One bay of our transformer tank's front wall is too wide, and needs support up its middle. The wall is 8 mm plate, 1,718 mm high from floor to rim. The bay is 650 mm wide, between a bend and the first outside stiffener.

Outside, the radiators' oil pipes start 55 mm from the bay's middle, so a stiffener like the others, 130 mm wide, cannot go there. Work inside, in the oil. Along the bay's middle the coils' end rings come within 110 mm of the wall, and are lowered past it by crane, so leave them at least 40 mm. Two pipe openings of 88.9 mm are centred 100 mm to one side of the middle.

The tank must hold 30 kPa. Its relief valve opens at 55 kPa, and oil head adds 17 kPa at mid-height and 24 kPa at the floor. One per tank, 100 a year.

Left alone, the bay would see 0.5 × 0.079 × (650/8)² = 261 MPa at the floor. A rib up the middle leaves 315 mm each side, and 61 MPa.

I use S355 flat bar, 60 × 20 mm, sawn to 1,678 mm and set on edge. It stands on the floor and ends 40 mm below the rim. On edge it needs only 20 mm of wall, which keeps it 45 mm from the pipe openings, and its 60 mm depth leaves about 50 mm to the end rings.

The rib carries 325 mm of wall: 0.072 × 325 × 1,678²/8 = 8.2 kN m. With 250 mm of wall acting with it, the section modulus is 24 cm³, so the free edge reaches about 340 MPa at relief pressure. That is close to yield, hence the stronger steel. A bar 50 mm deep would reach about 470 MPa and yield. At 30 kPa the stress is about 220 MPa.

CAD program (CadQuery, mm):

```python
"""Wall rib, drawn lying down: x runs up the tank wall and z from the wall into the oil.

The origin is at the middle of the rib's length, on the wall's inner face.
"""

import cadquery as cq

SKID_H = 100
FLOOR_T = 12
FLOOR_Z = SKID_H + FLOOR_T
COVER_Z, COVER_T = 1870, 12
RIM_T = 20
RIM_GAP = 8
RIM_Z = COVER_Z - COVER_T - RIM_GAP - RIM_T
WALL_H = RIM_Z - FLOOR_Z
WALL_RIB_H = 60
WALL_RIB_T = 20
WALL_RIB_DROP = 40

# inside the front wall's widest bay
result = cq.Workplane("XY").box(
    WALL_H - WALL_RIB_DROP, WALL_RIB_T, WALL_RIB_H, centered=(True, True, False)
)
```
